Dirt and wire ends of 1 mm or more must not ride down a bare spindle into its bronze feed nut, in a contaminated, damp place. Heights start at the nut's top face, on which the piece rests: a fixed cap surrounds it with a 38 mm bore up to 5 mm and a 33 mm bore from there to the cap's top at 8 mm, and has an M3 set screw at 2.5 mm. The stainless spindle is Tr28 x 5 with a 22.5 mm root and a keyway 8.1 mm wide whose floor lies 10.8 mm from the axis; it screws through at 87 rpm in both directions. Two machines a year use one each.

A plain lip would leave the thread groove and the keyway open, so the piece carries a thread of its own that fills the groove. Acetal runs dry on stainless and cannot scratch it.

The internal thread, 22.7 mm at the crest and 28.2 mm at the root, follows the spindle within 0.1 mm. At 8 mm height it makes 1.6 turns, so a tooth crosses the keyway whatever the spindle's angle. There the gap to the floor is 11.35 − 10.8 = 0.55 mm, too small for a 1 mm wire to slide straight down.

The thread alone misses the need when the spindle turns. Where the keyway interrupts the spindle's thread, the wiper's own groove stands empty, at least 1.95 mm wide and 14.1 − 10.8 = 3.3 mm deep, and the spindle carries dirt and wire ends of 1 mm along it into the nut. No rigid thread can close that groove, since the spindle's own thread must pass through it. The cap's designer is therefore asked for a ring brush with nylon bristles, 10 mm high and screwed to the cap's top, to sweep the keyway above the wiper. Its bristles reach in to 10.3 mm from the axis, 0.5 mm past the keyway's floor, so that they press on it. The spindle moves 5 mm a turn, so each spot is swept for 10 / 5 = 2 turns before it comes to the wiper. At the spindle's lowest position 24 mm is free there, and the brush leaves 14 mm of it. The wiper ends level with the cap's top, clear of the brush. The need stays missed until the brush is fitted and a trial with 1 mm wire ends has shown that it holds them back.

It is turned from rod and threaded before parting off. Where the tooth would thin out to a sliver at each end, it is milled away 1.8 mm deep, so that nothing breaks off into the nut.

Outside, a 37.8 mm flange 5 mm high sits under the cap's step, and a 32.8 mm neck fills the upper bore. It is screwed down onto the nut, and the set screw then stops it turning.

The model, in CadQuery:

```python
"""Wiper."""

import math
import cadquery as cq

plate_t = 12
plate_z = 158
plate_top = plate_z + plate_t
drum_h = 35
drum_gap = 1
drum_top = plate_top + drum_gap + drum_h
column_h = 144
arm_z = drum_top + column_h
arm_h = 70
housing_h = 44
nut_h = 58
nut_spigot = 38
nut_spigot_h = 6
nut_z = arm_z + arm_h + housing_h
wiper_cap_h = 14
wiper_flange_h, wiper_neck, wiper_minor, wiper_major, wiper_tip = 5, 33, 22.7, 28.2, 1.95
blunt_r, blunt_w, blunt_h, blunt_arc = 12, 4.6, 1.8, 110
spindle_z = 320
lead = 5
flank = 30


def cut_helix(body, floor_d, open_d, tip, angle, first, last):
    """Cuts a right-hand groove, one turn at each lead; on +x it lies at first, and on up to last."""
    mouth = tip + abs(open_d - floor_d) * math.tan(math.radians(angle / 2))
    path = cq.Wire.makeHelix(lead, lead, floor_d / 2)
    turn = (
        cq.Workplane("XZ")
        .polyline([(floor_d / 2, -tip / 2), (open_d / 2, -mouth / 2), (open_d / 2, mouth / 2), (floor_d / 2, tip / 2)])
        .close()
        .sweep(path, isFrenet=True)
        .val()
    )
    turns = (
        cq.Workplane("XY")
        .pushPoints([(0, 0, first + lead * k) for k in range(round((last - first) / lead))])
        .eachpoint(lambda loc: turn.moved(loc))
    )
    return body.cut(turns)


nut_top = nut_h + nut_spigot_h
nut_groove = (spindle_z + lead / 2 - nut_z) % lead
wiper_h, wiper_fit = wiper_cap_h - nut_spigot_h, nut_spigot - 0.2
wiper_chamfer = 0.3
wiper_groove = (nut_groove - nut_top) % lead


def blunt_start(z, side):
    """Where the wiper's tooth thins out into its face at z, and is milled away, so that no sliver breaks off into the nut."""
    start = (z - wiper_groove - lead / 2) / lead * 360 + side * blunt_arc / 2
    inner, outer = blunt_r - blunt_w / 2, blunt_r + blunt_w / 2
    c, s = math.cos(math.radians(blunt_arc / 2)), math.sin(math.radians(blunt_arc / 2))
    return (
        cq.Workplane("XY", origin=(0, 0, z))
        .moveTo(outer * c, -outer * s)
        .threePointArc((outer, 0), (outer * c, outer * s))
        .tangentArcPoint((inner * c, inner * s), relative=False)
        .threePointArc((inner, 0), (inner * c, -inner * s))
        .tangentArcPoint((outer * c, -outer * s), relative=False)
        .close()
        .extrude(-side * blunt_h)
        .rotate((0, 0, 0), (0, 0, 1), start)
    )


fit_r, neck_r = wiper_fit / 2, (wiper_neck - 0.2) / 2
wiper = (
    cq.Workplane("XZ")
    .polyline([
        (wiper_minor / 2, 0),
        (fit_r, 0),
        (fit_r, wiper_flange_h - wiper_chamfer),
        (fit_r - wiper_chamfer, wiper_flange_h),
        (neck_r, wiper_flange_h),
        (neck_r, wiper_h - wiper_chamfer),
        (neck_r - wiper_chamfer, wiper_h),
        (wiper_minor / 2, wiper_h),
    ])
    .close()
    .revolve(360, (0, 0, 0), (0, 1, 0))
)
wiper = cut_helix(wiper, wiper_major, wiper_minor - 0.6, wiper_tip, flank, wiper_groove - 2 * lead, wiper_h + lead)
for z, side in ((0, -1), (wiper_h, 1)):
    wiper = wiper.cut(blunt_start(z, side))

result = wiper.solids("<Z")
```
